A laboratory robot takes its power and data through two panel sockets in the rim of its base. This part closes the opening there and carries both sockets.

Sizes are in mm from the middle of the rim's flat face, seen from outside.
- The flat face is 64 wide and 24 high. The opening in it is 46 wide, and runs from 12 below the middle to 9 above.
- The base has two M3 threads, at (-27.5, 5) and (27.5, -5).
- Each socket has an M12 neck, a 13.8 flange in front and a nut 14 across flats behind.
- Plugs are pulled out by hand, with up to 40 N.
- It is wiped with 70% alcohol.
- 200 a year.

The part is a flat cover with four holes, so it is laser-cut from 1.5 mm 5052 aluminium, tumbled to take off the sharp edges, and powder-coated.

At 62 × 22 mm it stays 1 mm inside the rim's face all round. The 3.4 mm screw holes match the base's threads.

The sockets sit 10.5 mm to each side of the middle in 12.2 mm holes. At 21 mm apart, their nuts, 16.2 mm over the corners, keep almost 5 mm between them for a spanner, and over 4 mm to the opening's sides.

The weakest section runs through a socket hole, where 9.8 mm of width is left. A 40 N pull there gives 27.6 N × 17 mm = 470 N mm. Over a section modulus of 3.7 mm³ that is about 130 MPa, below this alloy's yield of about 190 MPa.

The part in FreeCAD (millimetres):

```python
"""Socket plate."""

import FreeCAD as App
import Part
from FreeCAD import Vector

RIM_PLATE = (62, 22)
RIM_HOLES = [(-27.5, 5), (27.5, -5)]
SOCKET_Y = 10.5
SHEET = 1.5


def holes(shape, places, d):
    """Holes through the sheet at places."""
    return shape.cut([Part.makeCylinder(d / 2, SHEET, Vector(x, y, 0)) for x, y in places])


def make_rim_cover():
    cover = Part.makeBox(*RIM_PLATE, SHEET, Vector(-RIM_PLATE[0] / 2, -RIM_PLATE[1] / 2, 0))
    corners = [e for e in cover.Edges if abs(e.CenterOfMass.z - SHEET / 2) < 1e-4]
    cover = cover.makeFillet(1.5, corners)
    return holes(cover, RIM_HOLES, 3.4)


plate = holes(make_rim_cover(), [(-SOCKET_Y, 0), (SOCKET_Y, 0)], 12.2)

result = plate
Part.show(result)
```
